At the back of a drone's hub, an upright panel holds two battery inlets and a USB socket between a 1.5 mm floor and a roof 34 mm above it; 2,000 are made a year. Measured from the centreline and the floor's top, the inlets' 27 × 13.5 mm bodies sit at (±19, 12) with M2.5 screws 33 mm apart, and the USB socket's 10 × 4.4 mm nose at (21, 25.5) with M2 screws 17 mm apart. The floor has slots, and the roof pockets 1 mm deep, for tabs 2.5 mm thick at x = ±22 to ±32, an M2 screw comes up at x = 0 to a square nut of 4 × 1.2 mm, a 2 mm bracket lies under the roof within x = ±16, and a 1.8 mm coaxial lead crosses at height 20; warm air must get out, the roof must not rest on the panel, and a battery plug pushes with 80 N beside live, unfused contacts.

A plate that carries live sockets should not conduct, so this one is 2.5 mm G10 glass laminate, milled from sheet. It is 78 mm wide.

Two tabs at the bottom and two at the top, with lead-ins, take the push of a plug into floor and roof. The body is 33.8 mm high, 0.2 mm short of the roof. The upper tabs end at 34.7 mm, 0.3 mm short of their pockets' floors, so that milling errors of 0.1 mm each in tab and pocket still leave 0.1 mm. Tabs that ended at 34.9 mm would be only 0.1 mm short, and the same errors could let the roof rest on them. The shorter tabs still stand 0.7 mm deep in the pockets. One M2 screw pulls it down by a square nut in a cross slot, since laminate 2.5 mm thick holds no thread in its edge.

The top edge steps down 2 mm within x = ±17 for the bracket, and a notch 8 mm wide goes down to height 19 for the coaxial lead. A 22 × 7 mm vent opposite the USB socket lets the air out.

The weak spot is the web between the inlets: 10.7 mm wide, with two 2.7 mm screw holes in it, and tied to the panel above by only 2.0 mm of laminate on each side, between the notch's lower corner and the inlet's opening. The plug's push is to be tested there.

The model, in build123d:

```python
"""Tail panel, drawn lying flat: x runs from the centreline, y is the height above the floor's top, and z the thickness."""

import math
from build123d import *

BOTTOM_T = 1.5
UPRIGHT_T = 2.5
POST_L = 34
M2_CLEAR = 2.2
M25_CLEAR = 2.7
CUT_R, FINE_R = 1.3, 0.8  # inside corners left by the two cutters
TAB_LEAD = 0.5
TAB_POCKET = 1  # the upper tabs end 0.3 mm short of its floor, so that the roof can't rest on them
UPRIGHT_H = POST_L - 0.2  # the panel's body stands clear of the roof
NUT_Z = 2
NUT_SLOT = (5.8, 1.7)
PANEL_W = 78
PANEL_TAB = (22, 32)
PANEL_STEP = (17, 2)
PANEL_NOTCH = (4, 19)
INLET_X = 19
INLET_Z = 12
INLET_BODY = (27, 13.5)
INLET_SCREWS = 33
USB_AT = (21, 25.5)
USB_NOSE = (10, 4.4)
USB_SCREWS = 17
PANEL_VENT = (22, 7)  # warm air leaves here


def left_and_right(half):
    """A closed outline from its half at +x."""
    return half + [(-x, y) for x, y in half[::-1]]


INLET_HOLES = [side * INLET_X + way * INLET_SCREWS / 2 for side in (1, -1) for way in (1, -1)]
USB_HOLES = [USB_AT[0] + side * USB_SCREWS / 2 for side in (1, -1)]


def tab(start, end, root, tip):
    """A tab's outline from start to end, with a lead-in at its tip and a relief each side for the cutter's radius."""
    way, out = math.copysign(1, end - start), math.copysign(1, tip - root)

    def flank(x, away):
        return [(x + 1.8 * away, root), (x + 1.8 * away, root - out), (x, root - out), (x, tip - out * TAB_LEAD), (x - away * TAB_LEAD, tip)]

    return flank(start, -way) + flank(end, way)[::-1]


def nut_slot():
    """For a screw that comes up through the floor, and its square nut."""
    with BuildSketch() as slot:
        SlotOverall(2 * (NUT_Z + NUT_SLOT[1] + 1.3), M2_CLEAR, rotation=90)
        with Locations((0, NUT_Z + NUT_SLOT[1] / 2)):
            SlotOverall(*NUT_SLOT)
    return slot.sketch


def relieved(points, radius=FINE_R):
    """An anticlockwise outline whose inside corners have the cutter's radius."""
    inside = [b for a, b, c in zip(points[-1:] + points, points, points[1:] + points[:1]) if (b[0] - a[0]) * (c[1] - b[1]) < (b[1] - a[1]) * (c[0] - b[0])]
    face = Face(Wire.make_polygon(points))
    return face.fillet_2d(radius, [v for v in face.vertices() if any(math.dist((v.X, v.Y), p) < 0.01 for p in inside)])


(step_x, step), (notch_x, notch) = PANEL_STEP, PANEL_NOTCH
half = [*tab(*PANEL_TAB, 0, 0.1 - BOTTOM_T), (PANEL_W / 2, 0), (PANEL_W / 2, UPRIGHT_H), *tab(*PANEL_TAB[::-1], UPRIGHT_H, POST_L + TAB_POCKET - 0.3),
        (step_x, UPRIGHT_H), (step_x, UPRIGHT_H - step), (notch_x, UPRIGHT_H - step), (notch_x, notch)]
with BuildPart() as panel:
    with BuildSketch():
        add(relieved(left_and_right(half)))
        add(nut_slot(), mode=Mode.SUBTRACT)
        for places, (w, h) in (([(INLET_X, INLET_Z), (-INLET_X, INLET_Z)], INLET_BODY), ([USB_AT], USB_NOSE)):
            with Locations(*places):
                RectangleRounded(w + 0.3, h + 0.3, CUT_R, mode=Mode.SUBTRACT)
        with Locations((-USB_AT[0], USB_AT[1])):
            RectangleRounded(*PANEL_VENT, 3, mode=Mode.SUBTRACT)
        with Locations(*[(x, INLET_Z) for x in INLET_HOLES]):
            Circle(M25_CLEAR / 2, mode=Mode.SUBTRACT)
        with Locations(*[(x, USB_AT[1]) for x in USB_HOLES]):
            Circle(M2_CLEAR / 2, mode=Mode.SUBTRACT)
    extrude(amount=UPRIGHT_T)

result = panel.part
```
